Four leads roll back and forth in a round metal well as a robot arm turns 135° each way. This part gives them a smooth floor and holds them where they come in. Datum: the turning axis on the well's floor, z up, in mm.

- The well is 60 across. Its floor is 1.5 thick, with a 16 mm hole at x 19.8 for the leads.
- Screw heads, 4 across and 1.6 high, stand on the floor at (−22.5, ±8) and (7.5, ±8).
- A coupling, 19 across, turns on the axis. A turning sleeve round it ends at z 2.3, and the turning ceiling is at z 8.5.
- Two of the leads are ribbons that stand on edge, 5.1 high.
- The leads come up from below as a bundle 7.6 × 3.6, against x 24. They are to be tied there with a 2.5 mm cable tie, about 6 below the floor.
- They are threaded with their plugs on: up to 9 × 4.5, and a round one 6.5 across.
- 150 a year; never opened in normal use.

Heads 1.6 high would catch a rolling ribbon, so the floor must lie above them and below the turning sleeve at 2.3. At 1.8 thick it clears the heads by 0.2 and the sleeve by 0.5. Under the ceiling 6.7 remain for ribbons 5.1 high: room to roll, not to cross.

The disc is 59.5 across. A 20.2 bore clears the coupling, and 4.6 holes leave the screws within reach.

At the leads' hole a short bush goes down past the metal edge. Its opening is 14 across, cut straight at x 24, which passes the plugs. The upper rim is rounded by 0.8, where the leads bend into the well.

From that straight side a tongue 1.6 thick and 6.6 wide hangs down. The bundle lies flat on it, and a lip at its end keeps the tie from slipping off, so a pull from below never reaches the loops.

Disc, bush and tongue are one PA12 powder print, made face down and glued in.

The model, in build123d:

```python
"""Well liner. Floors the well, lines the leads' hole, and holds them under it. The well's floor is at z = 139.5 here."""

from build123d import *

CUT = Mode.SUBTRACT
SIDES = (-1, 1)


def both_sides(points):
    return [(x, side * y) for x, y in points for side in SIDES]


LEAD_IN = 0.5
COMPACT_TAIL = both_sides([(-22.5, 8)])
COMPACT_NOSE = both_sides([(7.5, 8)])
WELL_D, WELL_UNDER, WELL_FLOOR, WELL_HOLE, WELL_HOLE_X = 60, 138, 139.5, 16, 19.8
LINER_TOP = 141.3
SHROUD_BORE = 20.2
BUSH_WALL = 0.8
TIE_W = 2.5
TIE_T = 1
TIE_BRIDGE = 1.6
WELL_TIE_SIZE = (7.6, 3.6)
WELL_TIE = Location(Plane((24, 0, 133.5), (0, 0, -1), (-1, 0, 0)))


def circles(plane, points, diameter):
    with BuildSketch(plane) as sketch:
        with Locations(*points):
            Circle(diameter / 2)
    return sketch.sketch


def tie_tongue(size, long):
    """A tongue for a bundle to lie on, with a lip that keeps its tie on."""
    with BuildPart() as tongue:
        with BuildSketch(Plane.XZ):
            lip, under = TIE_W / 2 + 0.4, -TIE_BRIDGE - TIE_T
            Polygon((-long, 0), (-long, -TIE_BRIDGE), (lip, -TIE_BRIDGE), (lip, under), (lip + 1.2, under), (lip + 1.2, 0), align=None)
        extrude(amount=(size[0] - 1) / 2, both=True)
    return tongue.part


bush, under = WELL_HOLE - 0.4, WELL_UNDER - LEAD_IN
with BuildPart() as liner:
    with BuildSketch(Plane.XY.offset(WELL_FLOOR)):
        Circle(WELL_D / 2 - 0.25)
        Circle(SHROUD_BORE / 2, mode=CUT)
        with Locations(*COMPACT_TAIL, *COMPACT_NOSE):
            Circle(2.3, mode=CUT)  # the screws' heads lie just under its face
    extrude(amount=LINER_TOP - WELL_FLOOR)
    extrude(circles(Plane.XY.offset(WELL_FLOOR), [(WELL_HOLE_X, 0)], bush), under - WELL_FLOOR)
    with BuildSketch(Plane.XY.offset(under)):
        with Locations((WELL_HOLE_X, 0)):
            Circle(bush / 2 - BUSH_WALL)
        Rectangle(2 * WELL_TIE.position.X, WELL_D, mode=Mode.INTERSECT)
    extrude(amount=LINER_TOP - under, mode=CUT)
    fillet(liner.faces().sort_by(Axis.Z)[-1].inner_wires().sort_by(Axis.X)[-1].edges(), BUSH_WALL)
    with Locations(WELL_TIE):
        add(tie_tongue(WELL_TIE_SIZE, WELL_UNDER - WELL_TIE.position.Z))

result = liner.part
```
